An arm exoskeleton hangs from this part, which lies flat on the back of a vest. Datum: the spine, and the shoulder joint's height.

- A bracket, 44 mm wide and 42 high, clamps on through two T-nuts. Their tongues are 38 x 7 mm and 2.2 mm high, and slide 40 mm along a line that rises 13° toward the spine.
- The tongues' mid-travel centres are at (-93.8, 1.3) and (-88.4, -22.1), mirrored for the other arm.
- Four clinch posts need 7.1 mm holes at (±44, -78) and (±44, -138).
- A pocket 112 mm wide, from height -180 to -76, holds the lower part.
- Loads from the bracket: 15 N m in the plane of the back, and 10 N m bending, about a line along the tongues' travel or square to it.
- Worn, so light. 150 a year, indoors.

The T-nuts set the minimum thickness: their tongues rise 2.2 mm, so the sheet must be thicker or the screws clamp on nothing. I take 2.66 mm steel, laser-cut and powder coated.

The shape is a T. Each arm is 44 mm wide, follows the 13° slope and has two slots of 78 x 7.4 mm: 38 for the tongue plus 40 of travel. Both arms are slotted, so one plate serves either side.

Bending decides the grade. Across both slots 29.2 mm of steel is left, so 10 N m gives 10,000 / (29.2 x 2.66² / 6) = 290 MPa. Mild steel would yield; S355 holds.

The 110 mm stem fits the pocket. Two windows of 66 x 66 mm save 0.18 kg. The 22 mm ribs beside them leave at least 29.8 mm of steel across two post holes, which 10 N m bends to 285 MPa at most, still under yield.

The part in OpenSCAD (millimetres):

```openscad
// Back plate. T-shaped; each arm has two slots along the shoulder's slope, for a left or a right arm.

$fn = 96;

SLOPE = 13;  // of the shoulder: the top of the bracket, the back frame and the shoulder pads follow it
WIDTH_TRAVEL = [-15, 25];
T = 2.66;
BLOCK_L = 38;
BLOCK_PITCH = 14;
TRACK_W = 7.4;
J1_BLOCK_R = 22;
CHANNEL_W = 44;
SLIDER_Z = -119;
SLIDER_PITCH = 24;
CHANNEL_Y = J1_BLOCK_R + T + CHANNEL_W / 2;
BAR_TIP = 4;
BAR_W = 44;
BAR_FLARE = 14;
STEM_W = 110;
STEM_END = -148;
STEM_WINDOW = [66, 66];
WINDOW_Z = [-32, -106];
PLATE_SCREWS = [for (y = [-44, 44], z = [-78, -138]) [y, z]];
STANDOFF_D = 7.1;
MIDDLE = 240;  // the wearer's spine
BRACKET_H = 78;
BRACKET_TOP = 74;

SLIDER_BLOCKS = [for (side = [-1, 1]) [BLOCK_PITCH / 2, side * SLIDER_PITCH / 2]];

// A point of the sloping frame, on the back plate.
function on_back(y, z) = [
    T + (BRACKET_TOP + y) * cos(SLOPE) - z * sin(SLOPE) - MIDDLE,
    BRACKET_H + (BRACKET_TOP + y) * sin(SLOPE) + z * cos(SLOPE)
];

function unit(v) = v / norm(v);

// The arc of radius r that rounds corner p, between its neighbours a and b.
function rounded(a, p, b, r) =
    let (
        u = unit(p - a),
        v = unit(b - p),
        turn = atan2(u.x * v.y - u.y * v.x, u * v),
        centre = p + unit(v - u) * r / cos(turn / 2),
        start = p - u * r * tan(abs(turn) / 2) - centre,
        from = atan2(start.y, start.x),
        steps = ceil($fn * abs(turn) / 360)
    )
    [for (i = [0:steps]) centre + r * [cos(from + turn * i / steps), sin(from + turn * i / steps)]];

// A face through corners [x, y, radius].
module outline(corners) {
    n = len(corners);
    xy = [for (c = corners) [c.x, c.y]];
    polygon([
        for (i = [0:n - 1])
            each rounded(xy[(i + n - 1) % n], xy[i], xy[(i + 1) % n], corners[i].z)
    ]);
}

module rounded_rectangle(size, r) {
    offset(r = r) square(size - [2 * r, 2 * r], center = true);
}

high = on_back(BAR_TIP, SLIDER_Z + BAR_W / 2);
low = on_back(BAR_TIP, SLIDER_Z - BAR_W / 2);
crest = -STEM_W / 2;
left = [
    [crest, STEM_END, 15],
    [crest, low.y + (crest - low.x) * tan(SLOPE) - BAR_FLARE, 15],
    [low.x, low.y, 8],
    [high.x, high.y, 8],
    [crest, high.y + (crest - high.x) * tan(SLOPE), 40]
];
right = [for (i = [len(left) - 1:-1:0]) [-left[i].x, left[i].y, left[i].z]];
length = WIDTH_TRAVEL[1] - WIDTH_TRAVEL[0] + BLOCK_L;

module slots() {
    for (b = SLIDER_BLOCKS)
        translate(on_back(CHANNEL_Y + b.x - (WIDTH_TRAVEL[0] + WIDTH_TRAVEL[1]) / 2, SLIDER_Z + b.y))
            rotate(SLOPE)
                rounded_rectangle([length, TRACK_W], 1);
}

linear_extrude(height = T)
    difference() {
        outline(concat(left, right));
        slots();
        mirror([1, 0]) slots();
        for (z = WINDOW_Z)
            translate([0, z]) rounded_rectangle(STEM_WINDOW, 12);
        for (p = PLATE_SCREWS)
            translate(p) circle(d = STANDOFF_D);
    }
```
